- The part of a toy tamper that "stamps" the ground: it hangs from the tool's body and shows a broad sole.
- Datum: centre of the body's lower mouth; "up" is into the body, along the shaft's line.
- Body: two ABS shells that close from left and right, for good. Between them is a passage 5.1 mm wide and 4.7 mm deep, running 8.5 mm up; at the mouth it is 5.7 mm deep and narrows over the first millimetre. Above it a pocket, 7.2 mm wide, begins 2.4 mm in front of the shaft's line. It has a roof, 11.4 mm up, only over its front millimetre; behind that it is open to the hollow body.
- When a robot's hanging arm holds the tool, the shaft's line leans 27° from upright, its lower end forward, and the floor is about 21 mm down that line. The sole should then lie flat within 5° and clear the floor.
- 70 N pull along the shaft.
- The whole tool may weigh 8 g.
- Yearly need: 50,000.

Since the shells close round the shaft, its end can have a head that no pull draws through the passage. The tang is 5 mm wide and its head 7 mm, so about 1 mm rests on the pocket's floor at each side; 70 N over 8.7 mm² is 8 MPa. Solvent on the tang stops rattle.

The sole is tilted 30 degrees to the shaft. With the shaft leaning 27 degrees, it lies within 3 degrees of the floor. Its middle ends about 16 mm below the mouth, a few millimetres clear of the ground.

The foot is an eight-sided plate, 29 mm across, hollow underneath with a 1.2 mm wall, which keeps it light. Channels in both sides of the shaft leave a 1.6 mm web, again for even walls. It is moulded in ABS, parted along the shaft; a side core forms the hollow sole. The top of the foot is plain. Ribs 0.2 mm high toward its eight corners would lie across the mould's draw, and each of them would catch in it, by 0.15 to 0.17 mm; they would carry nothing.

The part in build123d (millimetres):

```python
"""Tamper foot."""

import functools
import math
from build123d import *

WALL = 1.5
RIB = 1.2
DRAFT = 1.0
RELIEF = 0.4  # how far the hollow's side leans out, down to 1 mm below the sole
LEAD = 0.3  # width of the bevel round the hub's top
TAMPER_CUFF = [(-17.6, -32.4), (-26, -32.4), (-25.8, -34.4), (-17.8, -34.4)]
TAMPER_ROUNDS = (0.7, 0.5)  # corners, edges
KEEL = (-31, -14, -10.6, 0.8)
SHAFT = (-25, -17.8, 2.9)  # front, back, half width
SHAFT_CHANNEL = (-20.9, 3.8, -35.4, -44.6)  # y, width, from, to
TANG_Y, TANG_W, TANG_HALF, TANG_ROOT = -21.8, 4.6, 2.5, 0.5  # bonded in both shells
TANG_HEAD_HALF, TANG_HEAD_Z, TANG_TOP = 3.5, -25.9, -23  # its head lies on the floor of their pocket
FOOT_AT, FOOT_TILT, FOOT_H, FOOT_RIM, FOOT_HUB_R = (0, -21.6, -47.5), 30, 3.6, 1.4, 6.8
FOOT, FOOT_CORNER_R = [(8.4, -14.5), (14.5, -5.3), (14.5, 5.3), (8.4, 14.5)], 1.5
FOOT_HUB_Z = -0.6
FOOT_HOLLOW_R = 12.8


def both_sides(points):
    """A symmetric outline from its right half."""
    return points + [(-x, *rest) for x, *rest in reversed(points) if x]


def turned(profile, axis=Axis.Z, plane=Plane.XZ, rounds=()):
    """A solid of revolution; rounds are (corner, radius)."""
    with BuildPart() as solid:
        with BuildSketch(plane) as section:
            Polygon(*profile, align=None)
            for corner, radius in rounds:
                fillet(section.vertices().sort_by_distance(profile[corner])[0], radius)
        revolve(axis=axis)
    return solid.part


def drafted(outline, plane, length, taper=DRAFT):
    """An outline drawn out from a plane. Its walls lean in by taper, or out if that is negative."""
    way = plane.z_dir * math.copysign(1, length)
    with BuildPart() as solids:
        for face in outline.faces():
            with BuildPart() as solid:
                extrude(plane * face, amount=abs(length), dir=way)
                draft(solid.faces() - solid.faces().filter_by(plane), Plane(plane.origin, z_dir=way), taper)
    return solids.part


def polygon(points, corner_r=0):
    with BuildSketch() as outline:
        Polygon(*points, align=None)
        if corner_r:
            fillet(outline.vertices(), corner_r)
    return outline.sketch


def oblong(a0, a1, b0, b1):
    return [(a0, b0), (a1, b0), (a1, b1), (a0, b1)]


def plate(points, start, end, corner_r=0, edge_r=0, taper=DRAFT):
    """An outline in y and z, drawn out along x from start to end with draft."""
    with BuildPart() as solid:
        add(drafted(polygon(points, corner_r), Plane.YZ.offset(start), end - start, taper))
        if edge_r:
            fillet(solid.faces().sort_by(Axis.X)[-1].edges(), edge_r)
    return solid.part


def tang_outline(top, play=0):
    """The shaft's tang from the side, flared at its root."""
    half, root = TANG_W / 2 + play, TAMPER_CUFF[2][1]
    side = [(half + TANG_ROOT, root - 1), (half + TANG_ROOT, root), (half, root + 2 * TANG_ROOT), (half, top)]
    return [(TANG_Y + y, z) for y, z in both_sides(side)]


FOOT_PLACE = Pos(*FOOT_AT) * Rot(FOOT_TILT, 0, 0)
TANG_END = FOOT_PLACE.inverse() * Pos(0, TANG_Y, TANG_TOP)


def shaft():
    """The channelled shaft, with the headed tang that is bonded in the shells.

    Drawn as it sits in the tool, z up the shaft: the centre of the body's mouth is at y = -21.8, z = -34.4.
    """
    front, back, half = SHAFT
    y, width, start, end = SHAFT_CHANNEL
    top, head_top = TAMPER_CUFF[2][1], TANG_TOP + TANG_W
    with BuildPart() as solid:
        add(plate(oblong(front, back, FOOT_AT[2] - 2 * FOOT_H, top), 0, half, edge_r=TAMPER_ROUNDS[1]))
        add(plate(tang_outline(TANG_HEAD_Z + 1), 0, TANG_HALF, taper=DRAFT / 2))
        add(plate(oblong(TANG_Y - TANG_W / 2, TANG_Y + TANG_W / 2, TANG_HEAD_Z, head_top), 0, TANG_HEAD_HALF, taper=DRAFT / 2))
        add(plate(oblong(y - width / 2, y + width / 2, end, start), half + 1, KEEL[3], 1), mode=Mode.SUBTRACT)
        mirror(about=Plane.YZ)
    return solid.part


@functools.cache
def make_tamper_foot():
    """An eight-sided foot on z, with its shaft at a slant.

    The origin is the middle of the hub's top. The centre of the body's mouth is at (0, 6.4, 11.4),
    and the way up into the body leans 30 degrees from z toward +y.
    """
    with BuildPart() as part:
        add(FOOT_PLACE.inverse() * shaft())
        split(bisect_by=Plane.XY.offset(-RIB / 2))
        split(bisect_by=Plane.XY.offset(TANG_END.position.Z), keep=Keep.BOTTOM)
        add(foot_plate())
    return part.part


FOOT_REACH = math.hypot(*FOOT[0])


def foot_height(r):
    """The top of the foot at a radius."""
    return FOOT_HUB_Z + (FOOT_RIM - FOOT_H - FOOT_HUB_Z) * (r - FOOT_HUB_R) / (FOOT_REACH - FOOT_HUB_R)


def foot_hollow():
    """The tool for the hollow under the foot."""
    r = FOOT_HOLLOW_R
    return turned([(0, -FOOT_H - 1), (r + RELIEF, -FOOT_H - 1), (r, foot_height(r) - RIB), (FOOT_HUB_R, FOOT_HUB_Z - RIB - 0.1), (0, -WALL)])


def foot_plate():
    """The foot, its hub's top at z = 0. It is plain on top, so that the mould draws along x."""
    hub, reach, height = FOOT_HUB_Z, FOOT_REACH, foot_height
    with BuildPart() as solid:
        add(turned([(0, 0), (FOOT_HUB_R - LEAD, hub / 3), (FOOT_HUB_R, hub), (reach + 1, height(reach + 1)), (reach + 1, -FOOT_H), (0, -FOOT_H)]))
        add(drafted(polygon(both_sides(FOOT), FOOT_CORNER_R), Plane.XY.offset(-FOOT_H), FOOT_H + 1, -3 * DRAFT), mode=Mode.INTERSECT)
        add(foot_hollow(), mode=Mode.SUBTRACT)
    return solid.part


result = make_tamper_foot()
```
